At the back of a driverless carrier, people reach its switches through an opening in the hood. The switches are on a panel fixed to the frame, so there is a gap between hood and panel. Design the piece that lines it. The datum is the inside face of the hood's rear wall, at the middle of the opening.

- The rear wall is 2 mm steel. Its opening is 340 mm wide and 68 mm high, with 2 mm corner radii.
- The panel's face lies 53 mm in from the datum. Switches and plugs stand up to 43 mm out from it. The panel is 322 mm wide, centred on the opening, and its sides are bent back with a 6 mm outer radius.
- The hood lifts straight up, and this piece goes with it. It must pass everything on the panel.
- A 5 mm lead from a stop button comes in on each side, 11 mm in and 20 mm above the middle, through a grommet for a 12 mm hole.
- It is in plain view and painted with the hood.
- 200 a year.

The way the hood comes off settles the shape. A closed box would catch the switches from below as it rises, so the pocket has a roof and two cheeks, and no floor.

It is a channel of 2 mm DC01, the same gauge as the wall it is welded to, cut by laser and folded twice. Inside it measures 340 x 68 mm. Its 2 mm inner bends match the corners of the opening, so the lining runs on from the rim without a step.

It is 50 mm deep. That leaves 3 mm before the panel's face, so the hood can go down without touching it, while the gap at the roof stays narrow. At the cheeks it is wider: the panel ends 9 mm short of each, and round its bent edge about 12 mm stays open.

Each cheek has a 12 mm hole for its lead's grommet, 11 mm in from the wall. The leads thus reach their plugs inside the pocket, where a hand can part them before the hood is lifted.

Hands reach in here for switches and plugs, and edges left as the laser cuts them would be sharp. So the free edges, which are the feet of both cheeks and the whole end before the panel, have a 0.3 mm break, dressed by hand before painting.

The model, in CadQuery:

```python
"""Panel pocket. Roof and cheeks between the rear wall, at z = 0, and the rear panel. It is open below, so that it lifts off the controls."""

import cadquery as cq

DECK_L = 700  # flat top
NOSE = 135  # length of a nose, and radius of its corners
LENGTH = DECK_L + 2 * NOSE  # the rear nose is like the front one
SKIN = 2  # sheet of hood and skirt, and its bend radius
EDGE_BREAK = 0.3  # cut edges that a hand meets are dressed by hand before the coat
PANEL_Z = 180
HATCH_L, HATCH_H, HATCH_DEEP = 340, 68, 50  # opening and pocket in the hood, before the rear panel
LEAD_HOLE = 12
LEAD_Z = 200
LEAD_Y = 472
FROM_LEFT = "YZ"


def bent_block(length, height, radius):
    """Block as deep as the pocket, standing on the cheeks' feet, with its two upper corners rounded."""
    return (
        cq.Workplane("XY", origin=(0, -HATCH_H / 2, -HATCH_DEEP))
        .box(length, height, HATCH_DEEP, centered=(True, False, False))
        .edges("|Z and >Y")
        .fillet(radius)
    )


pocket = bent_block(HATCH_L + 2 * SKIN, HATCH_H + SKIN, 2 * SKIN).cut(bent_block(HATCH_L, HATCH_H, SKIN))

lead_holes = (
    cq.Workplane(FROM_LEFT)
    .center(LEAD_Z - PANEL_Z, LEAD_Y + SKIN - LENGTH / 2)
    .circle(LEAD_HOLE / 2)
    .extrude(HATCH_L, both=True)
)
pocket = pocket.cut(lead_holes)

# both cheeks' feet, and the end before the panel; the other end is a welded seam
pocket = pocket.edges("(|Z and <Y) or <Z").chamfer(EDGE_BREAK)

result = pocket
```
